A silver panel decorates the outside of a toy robot's white right thigh. Datum: the hip axis in the leg's middle plane, with distances measured outward.

- The thigh's surface there is gently domed, about 13.8 mm out at its crown.
- Level with the hip axis and 9.5 mm ahead of it, the thigh has a 7.7 mm hole down to a seat at 9.8 mm. In the seat is a 1.6 mm pilot for a 2 × 6 mm tapping screw with a 3.8 mm head.
- A second hole, 2.5 mm across, lies 11 mm ahead of the hip and 17 mm below it. It is open inward to 8 mm and beyond.
- The panel must not turn, rattle or offer an edge to small fingers, and no screw head may stand out.
- Make 200,000 a year, one per robot.

One screw is enough if something else stops the panel from turning. A 2.3 mm peg in the thigh's second hole does that, 17 mm from the screw.

The panel is moulded in ABS and sprayed silver apart from the white thigh, so nothing is masked. Its back follows the thigh's dome with a 0.06 mm gap, which leaves no edge to pry at. The outline is a slanted, rounded rectangle about 28 mm high with 5.5 mm corners.

The middle is about 1.7 mm thick. A border 1.3 mm wide is 0.5 mm lower, so the outer edge lies close to the thigh.

For the screw, a 7.5 mm sleeve reaches down through the thigh's hole to its seat. It holds the head on 1.4 mm of plastic at the bottom of a 5 mm well, below the surface. Five grooves, 0.25 mm deep, decorate the lower part.

The model, in build123d:

```python
"""Right thigh panel.

X points backward, Y up from the floor, Z toward the robot's left from the leg's middle plane. The hip axis is at X -3, Y 133.
The left panel is built first, facing +Z, and then mirrored, so the right one faces -Z.
"""

import math
import operator
from bisect import bisect
from functools import cache, reduce
from itertools import accumulate
from build123d import *

def tan(degrees):
    return math.tan(math.radians(degrees))


HIP_H = 133
THIGH = [(68, -24, 9, 16, 15.8, 5, 5), (77, -26.5, 10, 16.3, 15.3, 4.8, 4.2), (85, -30, 9.5, 17, 14.5, 4.6, 3.3), (100, -30.5, 8, 18, 13.8, 4.5, 2.4), (110, -29.8, 8, 18, 13.8, 4.5, 2.2),
         (116, -28.8, 8.3, 16.3, 13.8, 4.7, 2.2), (123, -27, 8.8, 13.6, 13.8, 5, 2.2), (129, -24.5, 9, 13.2, 13.6, 5.3, 2.2), (143.7, -22.3, 9, 13.2, 13.2, 5.5, 2.3)]
CLEAR_D = 2.5
TUBE_D = 7.6
WELL_D = 5
SOCKET = 0.8
SEAT = 1.4
PEG_D = 2.4
LINE_W = 0.6
LINE_DEEP = 0.25
RELIEF = 0.5
THIGH_PANEL, PANEL_T, PANEL_RIM = [(-22.5, 110.5, 5.5), (-7, 110.5, 5.5), (-5, 139, 5.5), (-18.5, 139, 5.5)], 1.8, 1.3
PANEL_SCREW, PANEL_PEG, PANEL_SEAT_Z, PANEL_PEG_Z = (-12.5, HIP_H), (-14, 116), 9.8, 6.5


def section(y, x0, x1, depth, fullness, lean, tilt, skew, sink):
    """Half an outline across a limb: it leans in from the parting for draft, and starts `sink` beyond it."""
    side, half, high = math.copysign(1, depth), (x1 - x0) / 2, abs(depth)
    quarter = [(math.cos(t) ** (2 / fullness), math.sin(t) ** (2 / fullness)) for t in (k * math.pi / 10 for k in range(1, 5))]
    quarter = [(1, 0), (1, quarter[0][1] * 0.45), *quarter]
    crown = (2 + quarter[-1][1]) / 3
    lean = min(lean * high / half, 0.5)
    spots = [(u * (1 - lean * v), v / crown) for u, v in [*quarter, (0, 1), *((-u, v) for u, v in quarter[::-1])]]
    poles = [Vector(x0 + half * (1 + u + skew * (1 - u * u)), y + tilt * z, side * z) for u, v in spots for z in [v * (high + sink) - sink]]
    curve = Edge.make_bspline(poles, [0, 0, 0, *range(11), 10, 10, 10], 3)
    return Wire([curve, Edge.make_line(poles[-1], poles[0])])


def rounded(row, depth, how):
    """Rows that close an end over `depth`: as a "barrel" about Z, as a "hip" that is a dome on its +Z side, or "flat" with an edge of that radius."""
    y, x0, x1, low, high, *fullness = row
    middle, rows = (x0 + x1) / 2, []
    for f in (0.2, 0.4, 0.6, 0.8, 0.93, 1):
        barrel = 1 - (1 - f) ** 3 * 0.8
        across, below, above = {"barrel": (f, barrel, barrel), "hip": (f, barrel, f), "flat": (1, 1, 1)}[how]
        edge = abs(depth) * (1 - f) * (how == "flat")
        rows.append((y + depth * (1 - math.sqrt(1 - f * f)), middle + (x0 - middle) * across + edge, middle + (x1 - middle) * across - edge, low * below - edge, high * above - edge, *fullness))
    return rows


def even(rows, count):
    """Rows at even steps, on curves that pass through the given ones and never overshoot them."""
    steps = [math.hypot(b[0] - a[0], max(abs(v - u) for u, v in zip(a[1:5], b[1:5]))) for a, b in zip(rows, rows[1:])]
    rates = [[(v - u) / h for u, v in zip(a, b)] for a, b, h in zip(rows, rows[1:], steps)]
    slopes = [rates[0], *([2 * p * q / (p + q) if p * q > 0 else 0 for p, q in zip(a, b)] for a, b in zip(rates, rates[1:])), rates[-1]]
    run, out = [0, *accumulate(steps)], []
    for i in range(count):
        k = min(bisect(run, s := i * run[-1] / (count - 1)), len(steps)) - 1
        t, h = (s - run[k]) / steps[k], steps[k]
        out.append([(1 + 2 * t) * (1 - t) ** 2 * a + t * (1 - t) ** 2 * h * p + t * t * (3 - 2 * t) * b + t * t * (t - 1) * h * q
                    for a, b, p, q in zip(rows[k], rows[k + 1], slopes[k], slopes[k + 1])])
    return out


def limb(rows, side, wall=0.0, start=None, end=None, skew=0.0, count=20):
    """One half of a smooth body, lofted along Y. With a wall it is the room inside, with a negative one a larger skin; both run past the parting and past an open end."""
    def slope(rows, k, i):
        a, b = rows[max(k - 1, 0)], rows[min(k + 1, len(rows) - 1)]
        return (b[i] - a[i]) / (b[0] - a[0])

    rows = [(r[0], *(r[i] + wall * math.hypot(1, slope(rows, k, i)) * (1 if i == 1 else -1) for i in range(1, 5)), *r[5:]) for k, r in enumerate(rows)]
    for way, how in ((1, start), (-1, end)):
        first, *rest = rows[::way]
        first = (first[0] + way * (wall if how else -bool(wall)), *first[1:])
        rows = ((rounded(first, way * max(how[0] - wall, 1), how[1]) if how else [first]) + rest)[::way]
    rows, outlines = even(rows, count), []
    for k, (y, x0, x1, low, high, full_low, full_high) in enumerate(rows):
        steep = min(math.hypot(1, max(abs(slope(rows, k, 1)), abs(slope(rows, k, 2)))), 5)
        tilt = tan(1) * (1 - 2 * (y - rows[0][0]) / (rows[-1][0] - rows[0][0]))
        depth, fullness = (high, full_high) if side > 0 else (-low, full_low)
        outlines.append(section(y, x0, x1, depth, fullness, tan(1.6) * steep, tilt, skew, 0.3 + abs(wall) * 0.4))
    return Solid.make_loft(outlines)


def post(at, d, z0, z1, draft=0.6):
    """A round post or hole along Z, `d` across at z0; the draft narrows it toward z1."""
    plane, length = Plane((*at, z0), x_dir=(1, 0, 0), z_dir=(0, 0, z1 - z0)), abs(z1 - z0)
    return Solid.make_cone(d / 2, d / 2 - length * tan(draft), length, plane) if draft else Solid.make_cylinder(d / 2, length, plane)


def bore(at, d, mouth, end):
    """A tapered peg, or a deep hole for a pin: `d` across at `end` and wider toward `mouth`."""
    return post(at, d, end, mouth, -0.55)


def outline(corners, z=0.0, inset=0.0):
    """A closed line through corners (x, y) or (x, y, radius), moved inward by `inset`."""
    points = [Vector(c[0], c[1], z) for c in corners]
    turn = math.copysign(1, sum(p.cross(q).Z for p, q in zip(points, points[1:] + points[:1])))
    stops = []
    for k, corner in enumerate(corners):
        before, after = (points[k] - points[k - 1]).normalized(), (points[(k + 1) % len(points)] - points[k]).normalized()
        point = points[k] + Vector(0, 0, turn).cross(before + after) * (inset / (1 + before.dot(after)))
        if len(corner) == 2:
            stops.append([point])
            continue
        half_turn = math.acos(before.dot(after)) / 2
        radius = max(corner[2] - inset * turn * math.copysign(1, before.cross(after).Z), 0.1)
        back = radius * math.tan(half_turn)
        stops.append([point - before * back, point + (after - before).normalized() * (radius / math.cos(half_turn) - radius), point + after * back])
    edges = []
    for here, following in zip(stops, stops[1:] + stops[:1]):
        edges += [Edge.make_three_point_arc(*here)] if len(here) == 3 else []
        edges.append(Edge.make_line(here[-1], following[0]))
    return Wire(edges)


def prism(corners, z0, z1, draft=0.6, inset=0.0):
    """A rib, pad or pocket along Z with that outline at z0; the draft narrows it toward z1."""
    if not draft:
        return Solid.extrude(Face(outline(corners, z0, inset)), (0, 0, z1 - z0))
    return Solid.make_loft([outline(corners, z0, inset), outline(corners, z1, inset + abs(z1 - z0) * tan(draft))], ruled=True)


def turned(profile, at=(0, 0, 0), axis=(0, 0, 1)):
    """A body of revolution from corners (radius, along) or (radius, along, edge radius)."""
    plane = Plane(at, x_dir=(1, 0, 0) if axis[2] else (0, 0, 1), z_dir=axis)
    return Solid.revolve(Plane.XZ * Face(outline(profile)), 360, Axis.Z).moved(Location(plane))


def stripe(points, width):
    """The corners of a narrow band along a line of points."""
    ways = [(Vector(b) - Vector(a)).normalized() for a, b in zip(points, points[1:])]
    offsets = [Vector(0, 0, 1).cross(a + b) * (width / 2 / (1 + a.dot(b))) for a, b in zip(ways[:1] + ways, ways + ways[-1:])]
    return [(x + o.X * way, y + o.Y * way) for way in (1, -1) for (x, y), o in list(zip(points, offsets))[::way]]


def half_space(side):
    return Solid.make_box(400, 600, 100, Plane((-200, -200, 0 if side > 0 else -100)))


def within(features, middles, side):
    """Bosses and ribs, cut off where they reach the middle of their shell's wall."""
    with BuildPart() as trimmed:
        add(features)
        add(reduce(operator.sub, middles, half_space(side)), mode=Mode.SUBTRACT)
    return trimmed.part


def raised(corners, skin, side, z0=0.0, inset=0.0, z1=35.0):
    """A relief panel: what lies inside both an outline and a skin that is a little larger than the shell."""
    with BuildPart() as panel:
        add(prism(corners, z0 * side, z1 * side, 1, inset))
        add(skin, mode=Mode.INTERSECT)
    return panel.part


def panel_lines(lines, floors, z0=3.0, side=1, width=LINE_W):
    """Shallow grooves along lines of points, down to a skin that is a little smaller than the shell."""
    with BuildPart() as grooves:
        add([prism(stripe(points, width), z0 * side, 40 * side, 0) for points in lines])
        for floor in floors:
            add(floor, mode=Mode.SUBTRACT)
    return grooves.solids()


def well(at, side, meet=0.0):
    seat = SOCKET + SEAT
    return turned([(0, SOCKET), (CLEAR_D / 2, SOCKET), (CLEAR_D / 2, seat), (WELL_D / 2, seat), (WELL_D / 2 + 0.45, 40), (0, 40)], (*at, meet), (0, 0, side))


@cache
def thigh(side, wall=0.0):
    return limb(THIGH, side, wall, end=(12, "hip"), skew=0 if side > 0 else -0.2, count=24)


def panel_pockets():
    return [well(PANEL_SCREW, 1, PANEL_SEAT_Z - SOCKET)]


@cache
def make_left_thigh_panel():
    """It follows the thigh, and has a low rim round a sunk screw and a row of grooves."""
    with BuildPart() as panel:
        add(prism(THIGH_PANEL, 3, 20, 0.6))
        add(thigh(1, RELIEF - PANEL_T), mode=Mode.INTERSECT)
        add(raised(THIGH_PANEL, thigh(1, -PANEL_T), 1, 3, PANEL_RIM))
        add(thigh(1, -0.06), mode=Mode.SUBTRACT)
        add(within([post(PANEL_SCREW, TUBE_D - 0.1, PANEL_SEAT_Z, 20, -0.6), bore(PANEL_PEG, PEG_D - 0.1, 20, PANEL_PEG_Z)], [thigh(1, -PANEL_T / 2)], 1))
        add([*panel_pockets(), *panel_lines([[(-18.5, y), (-9.5, y)] for y in range(114, 128, 3)], [thigh(1, LINE_DEEP - PANEL_T)])], mode=Mode.SUBTRACT)
    return panel.part


piece = make_left_thigh_panel()
plane = Plane.XY

with BuildPart() as other_hand:
    add(piece)
    mirror(about=plane, mode=Mode.REPLACE)

result = other_hand.part
```
